A drone's fuselage has thin upper and lower shells, and this part lies in their parting plane, joins them and is the equipment deck. Inside, they are 74 mm to each side at station 135 mm, 84 at 430, 82 at 530, 55 at 760, 40 at 900 and 32 at 1,075. Frames with 5 x 3 mm tabs plug in from below at stations 131, 280, 436, 660, 795, 940 and 1,048, at 67, 76, 77, 62, 44, 31 and 26 mm to each side. A lift-off hatch has like tabs at 139 (67) and 396 (77), and 8 mm magnets at 149 (66). Batteries, boards and camera cross the plane from 142 to 611, up to 47 mm out. A 50 mm receiver sits at 75, a 30 x 56 mm controller at 996, and an autopilot on four 10 mm rubber balls at 686, ±24 by ±48; the balls are held between two trays of 62 x 108 mm, the lower one glued under this part. Two thin leads pass at 108. Expect 3 g; 60 a year.

Everything here lies in one plane, so a single flat sheet can set all the stations at once. I cut it by laser from 4 mm birch plywood, 1,033 mm long, and varnish it. At mid-thickness its edge keeps 0.3 mm from the shells for glue.

Two large bays leave it as a pair of rails with cross decks. The front bay, from 137 to 622, lets batteries, boards and camera through and leaves rails almost 16 mm wide, enough for the hatch's tabs and magnets. The rear bay, from 752 to 965, saves mass, with rails of nearly 13 mm.

The frames' slots are 5.2 x 3.2 mm, for a bonded fit. The hatch's are 5.6 x 3.6 mm, because it must lift off by hand. The rubber balls stand in 15 mm holes, so they can move 2.5 mm before they touch. An 8 mm hole at 108 passes the leads.

The part in build123d (millimetres):

```python
"""Sheer frame. It lies across the parting, laps both shells, and is the deck of the avionics."""

import math
from bisect import bisect
from build123d import *

SIDES = (1, -1)  # port, starboard
CUT = Mode.SUBTRACT
SHELL = 1
BOND = 0.1  # glue round the frames' tabs and the magnets
PLY = 3
POD_END = 1075
POD_ROWS = ((0, 0, 0, 0, 2, 2), (10, 25, 14, 14, 2.1, 2.1), (35, 45, 25, 28, 2.2, 2.2), (80, 64, 36, 44, 2.2, 2.3), (135, 75, 43, 56, 2.2, 2.5), (200, 80, 48, 66, 2.2, 2.9),
            (300, 84, 54, 74, 2.2, 3.6), (430, 85, 58, 78, 2.2, 4.6), (530, 83, 58, 80, 2.2, 4.6), (630, 74, 55, 72, 2.2, 4), (760, 56, 46, 55, 2.2, 3), (900, 41, 37, 40, 2.1, 2.3), (POD_END, 33, 33, 33, 2, 2))
FORMERS = (131, 280, 436, 660, 795, 940, 1048)
SHEER_T, SHEER_RAIL, SHEER_Y = 4, 14, (25, 1058)
SHEER_BAYS = ((137, 622), (752, 965))
TAB_W, TAB_IN, TAB_PLAY = 5, 8, 0.3  # a former's tab: wide, and in from the shell; play round the hatch's tabs
MAGNET, MAGNET_AT = (8, 4), (66, 149)
HATCH_BOWS = (139, 396)
TRAY_Y = 686
DAMPERS = (24, 48)
DAMPER = dict(ball=10, high=11, neck=6, lip=(7.5, 1.2), bore=4)  # hollow silicone ball between two trays
ARMING_Y = 108


def glide(rows, t):
    """The row at t, on curves that pass through the given rows and never overshoot them."""
    rates = [[(v - u) / (b[0] - a[0]) for u, v in zip(a, b)] for a, b in zip(rows, rows[1:])]
    slopes = [rates[0], *([2 * p * q / (p + q) if p * q > 0 else 0 for p, q in zip(a, b)] for a, b in zip(rates, rates[1:])), rates[-1]]
    k = min(max(bisect([r[0] for r in rows], t) - 1, 0), len(rows) - 2)
    h = rows[k + 1][0] - rows[k][0]
    f = (t - rows[k][0]) / h
    return [(1 + 2 * f) * (1 - f) ** 2 * a + f * (1 - f) ** 2 * h * p + f * f * (3 - 2 * f) * b + f * f * (f - 1) * h * q for a, b, p, q in zip(rows[k], rows[k + 1], slopes[k], slopes[k + 1])]


def pod_row(y, wall=0):
    """Station, half width, depth, height and fullness of the surface that lies wall inside the pod's."""
    table = [(math.sqrt(r[0]), *r[1:]) for r in POD_ROWS]
    row, ahead = (glide(table, math.sqrt(s))[1:] for s in (y, y + 0.01))
    slopes = [(b - a) / 0.01 for a, b in zip(row[:3], ahead)]
    shift = wall * math.sin(math.atan(sum(slopes) / 3))
    return (y + shift, *(v + m * shift - wall * math.hypot(1, m) for v, m in zip(row, slopes)), *row[3:])


def tab_x(y):
    return round(pod_row(y)[1]) - TAB_IN


def plan(ys, inset):
    """The pod's outline at the parting, between two stations."""
    a, b = (math.sqrt(y) for y in ys)
    stations = [(a + (b - a) * k / 24) ** 2 for k in range(25)]
    slope = lambda y: (pod_row(y + 0.5)[1] - pod_row(y - 0.5)[1])
    port, other = ([Vector(side * (pod_row(y)[1] - inset * math.hypot(1, slope(y))), y) for y in stations] for side in SIDES)
    return Face(Wire([Edge.make_spline(port), Edge.make_line(port[-1], other[-1]), Edge.make_spline(other[::-1]), Edge.make_line(other[0], port[0])]))


DAMPER_PLACES = [(x * DAMPERS[0], y * DAMPERS[1]) for x in SIDES for y in SIDES]
MAGNET_PLACES = [(side * MAGNET_AT[0], MAGNET_AT[1]) for side in SIDES]

with BuildPart() as frame:
    with BuildSketch(Plane.XY.offset(-SHEER_T / 2)) as sheet:
        add(plan(SHEER_Y, SHELL + 3 * BOND))
        for ys in SHEER_BAYS:
            bay = plan(ys, SHEER_RAIL + 3 * (ys is SHEER_BAYS[0]))
            add(bay.fillet_2d(5, bay.vertices()), mode=CUT)
        with Locations(*[(side * tab_x(y), y) for y in FORMERS for side in SIDES]):
            Rectangle(TAB_W + 2 * BOND, PLY + 2 * BOND, mode=CUT)
        with Locations(*[(side * tab_x(y), y) for y in HATCH_BOWS for side in SIDES]):
            Rectangle(TAB_W + 2 * TAB_PLAY, PLY + 2 * TAB_PLAY, mode=CUT)
        with Locations(*MAGNET_PLACES):
            Circle(MAGNET[0] / 2 + BOND, mode=CUT)
        with Locations((0, ARMING_Y)):  # the arming socket's lead
            Circle(4, mode=CUT)
        with Locations((0, TRAY_Y)):
            RectangleRounded(30, 76, 8, mode=CUT)
            with Locations(*DAMPER_PLACES):
                Circle(DAMPER["ball"] / 2 + 2.5, mode=CUT)
    extrude(amount=SHEER_T)

result = frame.part
```
